A microscope slides sideways on a rail along an arm. This part carries the screw that locks it.

- Datum: distances forward from the arm's front face, heights from the rail's centre line.
- It is joined to the left end of an aluminium ear on the slide, 17.5 to 29.5 mm high and 30 to 62 mm forward.
- Lock screw: M6, 125 mm long, at height 23.5 mm. Its tip presses on the arm. A 28 mm knob begins 115 mm forward.
- A clip 9 mm across sits on the screw, its front face 3 mm forward when locked. It must stop the screw after one turn of 1 mm.
- A focus knob, 6 mm to the right of the ear's end, fills 63 to 111 mm forward.
- At the left end of travel, this part meets a 7 mm screw head, 10 to 14 mm forward at height 19 mm.
- Load: the lock resists a 20 N push at friction 0.15, so the screw thrusts with 20 / 0.15 = 133 N.
- 60 a year.

The screw has to press on the arm, yet its knob must be reached in front of the focus knob. So the nut for this screw becomes a long bar.

The bar is 109 mm long, from 4 to 113 mm in front of the arm. Its rear end leaves the clip 1 mm of travel, which is the one turn asked for. Its front end passes the focus knob and stops 2 mm short of the lock knob.

The section is 16 mm square with 2 mm corners. That leaves a flat 12 mm high, the same as the ear it is welded to. The opposite flat meets the end stop.

Only the rear 12 mm is threaded M6. Two diameters of thread in aluminium are ample for 133 N, and the thread sits close to the arm, where the thrust acts. The other 97 mm is bored 10 mm, so the screw runs free and the walls keep 3 mm.

6061 welds to the aluminium ear. Square bar is sawn, drilled from both ends and tapped, then powder coated with the slide's bracket.

The part in build123d (millimetres):

```python
"""Lock bar. Its origin is on the screw's axis at the arm's front face, 23.5 above the rail's centre line; x runs right, y up, z forward."""

from build123d import *

LOCK_W = 16
LOCK_ZS = (4, 113)
LOCK_THREAD = 12
X, Y, Z = Vector(1, 0, 0), Vector(0, 1, 0), Vector(0, 0, 1)
ADD, CUT = Mode.ADD, Mode.SUBTRACT
STANDING = (Align.CENTER, Align.CENTER, Align.MIN)


def span(width, middle=0):
    return middle - width / 2, middle + width / 2


def rod(d, length, *starts, way=Z, mode=ADD):
    with Locations(*[Plane(start, z_dir=way) for start in starts or [(0, 0, 0)]]):
        Cylinder(d / 2, length, align=STANDING, mode=mode)


def bore(d, depth, *starts, way=Z):
    rod(d, depth, *starts, way=way, mode=CUT)


def outline(corners):
    """A sketch through corners (u, v) or (u, v, radius)."""
    with BuildSketch() as sketch:
        Polygon(*[c[:2] for c in corners], align=None)
        for u, v, radius in [c for c in corners if len(c) == 3 and c[2]]:
            fillet(sketch.vertices().sort_by_distance((u, v, 0))[0], radius)
    return sketch.sketch


def rectangle(us, vs, radius=0):
    return [(us[0], vs[0], radius), (us[1], vs[0], radius), (us[1], vs[1], radius), (us[0], vs[1], radius)]


def prism(corners, axis, ends, mode=ADD):
    """An outline extruded between two places on an axis; its corners are (y, z) for x, (x, z) for y, (x, y) for z."""
    plane, way = {"x": (Plane.YZ, X), "y": (Plane.XZ, Y), "z": (Plane.XY, Z)}[axis]
    extrude(Pos(way * min(ends)) * (plane * outline(corners)), abs(ends[1] - ends[0]), dir=way, mode=mode)


low, high = LOCK_ZS
with BuildPart() as bar:
    prism(rectangle(span(LOCK_W), span(LOCK_W), 2), "z", LOCK_ZS)
    bore(6, LOCK_THREAD, (0, 0, low))
    bore(10, high - low - LOCK_THREAD, (0, 0, high), way=-Z)

result = bar.part
```
